We need eight of these a year, two for each castor of a wheeled transport base. They join a flat castor plate, 200 mm wide, to the outside of a round tub of 1,230 mm radius. The castor's swivel axis is 1,335 mm from the tub's centre, and the wheel touches the ground up to 45 mm farther out. A castor pushes up with at most 6.8 kN. Measured from the top of the castor plate, the tub's floor starts at 18 mm, its wall runs from 24 to 300 mm, and a rim reaching out to 1,340 mm closes the space above. The plate's outer edge is 80 mm outside the swivel axis.

The castor swivels, so its wheel can also stand to one side, and the two gussets, 194 mm apart, then share the load unequally. The worst is near 45°, with the wheel 32 mm to the side and 32 mm out: the nearer gusset takes 6.8 × (97 + 32) / 194 = 4.5 kN, about 140 mm from the wall, and takes it on edge. The moment is 4.5 × 140 = 630 N m. The lowest 18 mm of the back edge hang below the tub's floor, so the welded root is 6 × 276 mm; it has a modulus of 76 cm³ and sees 8 MPa.

The 294 mm height lets the weld run along the floor's edge and nearly the whole wall, and stops 6 mm under the rim. From a 50 mm crest the top edge slopes down to a 60 mm nose at the plate's outer edge, since the moment fades that way; this also leaves over 100 mm free under the rim's outer edge.

It is cut by laser from 6 mm aluminium 5052-H32. The back edge stands 108.6 mm inside the swivel axis, where a gusset flush with the side of the plate meets the round wall.

The model, in FreeCAD:

```python
"""Castor gusset. x runs from the swivel axis in toward the tub, y up from the top of the castor plate."""

import math
import FreeCAD as App
import Part
from FreeCAD import Vector

TUB_R = 1230
TUB_T = 6
CASTOR_AT = 1335
HANGER_W = 200
HANGER_H = 294
HANGER_OUT = 80
HANGER_NOSE = 60
HANGER_CREST = 50
HANGER_BACK = round(CASTOR_AT - math.sqrt(TUB_R ** 2 - (HANGER_W / 2 - TUB_T) ** 2), 1)

z = -TUB_T / 2
profile = Part.makePolygon([
    Vector(-HANGER_OUT, 0, z),
    Vector(HANGER_BACK, 0, z),
    Vector(HANGER_BACK, HANGER_H, z),
    Vector(HANGER_BACK - HANGER_CREST, HANGER_H, z),
    Vector(-HANGER_OUT, HANGER_NOSE, z),
    Vector(-HANGER_OUT, 0, z),
])

result = Part.Face(profile).extrude(Vector(0, 0, TUB_T))
Part.show(result)
```
